This part pumps petrol at 110 bar, driven by a cam with 5 mm of lift.

Positions are from its outer stop, positive toward the cam:
- Cylinder: bore 9 mm ±0.002, from -24.7 to -1.5. The chamber ends at -33.5.
- Stop: a ring with an 8.3 mm bore, from 0 to 3. The part rests on it off the engine.
- Rod seal for an 8 mm stem, from 3 to 8.5; then an 8.3 mm bore to 15.
- Spring retainer: a web from 32 to 34.5 with a 4.2 mm hole, entered sideways through a 6.1 mm keyhole.
- End cap: 6 mm bore from 34.5, with its floor at 39.5; it must stay on.

In service the part works between 2 and 7 mm inward of the stop and carries 700 N. Leakage past it must stay near 1 cm³/s or less. Life is 10⁹ strokes in petrol. 300,000 are needed a year.

Leakage grows with the cube of the clearance, so the head is ground to 8.99 mm ±0.002. That leaves 0.006 to 0.014 mm in the bore. At 0.014 mm, 110 bar drives about 1 cm³/s of petrol (0.5 mPa·s) through the 17.7 mm left at full lift, and up to 2.5 times that if the head lies against one side, which is too much. So bores and heads must be graded in steps of 0.001 mm and paired to leave 0.009 to 0.011 mm; then at most 1.2 cm³/s passes.

The head is 25.5 mm long. At full lift its tip is 1 mm from the chamber's end, and about 17.7 mm still runs in the cylinder. Behind it the stem drops to 8 mm for the seal, and that step is the outer stop.

A 4 mm neck takes the retainer's web. It is the weakest section: 700 N on 12.6 mm² is 56 MPa. A 4 mm long cone leads into it from the stem. The foot is 6.02 mm, small enough for the keyhole and a 0.02 mm press in the cap.

420 stainless resists petrol and hardens to 54 HRC. The blank is cold-headed, then turned, hardened and ground.

CAD program (OpenSCAD, mm):

```openscad
// Plunger.

$fn = 96;

PIN_PRESS = 0.02;
LAPPED = 0.01;
EDGE = 0.3;
CHAMBER_X = -5;
CYLINDER_X = 10;
BORE = 9;
STEM_D = 8;
NECK_D = 4;
NECK_L = 3;
FOOT_D = 6;
TRAVEL = 8;
COLLAR_L = 12.5;
SPRING_SEAT_Z = 16.5;
STOP_Z = 6;
FOOT_L = 5;
FOOT_CLEAR = 0.2;
WEB_T = 2.5;
SPRING_L = 28.5;
HUB_L = 7;
HOLDER_X = CYLINDER_X + COLLAR_L;
STEP_X = HOLDER_X + STOP_Z;
SPRING_X = HOLDER_X + SPRING_SEAT_Z;
RETAINER_X = SPRING_X + SPRING_L;
FOOT_X = RETAINER_X - HUB_L + WEB_T;

// Off the engine its step rests on the stop ring and keeps the spring preloaded
head = BORE - LAPPED;
tip = CHAMBER_X + TRAVEL - STEP_X;
foot = FOOT_X - STEP_X;
foot_r = (FOOT_D + PIN_PRESS) / 2;

rotate_extrude()
    polygon([
        [0, tip],
        [head / 2 - 1, tip],
        [head / 2, tip + 1],
        [head / 2, 0],
        [STEM_D / 2, 0],
        [STEM_D / 2, foot - NECK_L - 4],
        [NECK_D / 2, foot - NECK_L],
        [NECK_D / 2, foot + FOOT_CLEAR],
        [foot_r, foot + FOOT_CLEAR],
        [foot_r, foot + FOOT_L - EDGE],
        [foot_r - EDGE, foot + FOOT_L],
        [0, foot + FOOT_L],
    ]);
```
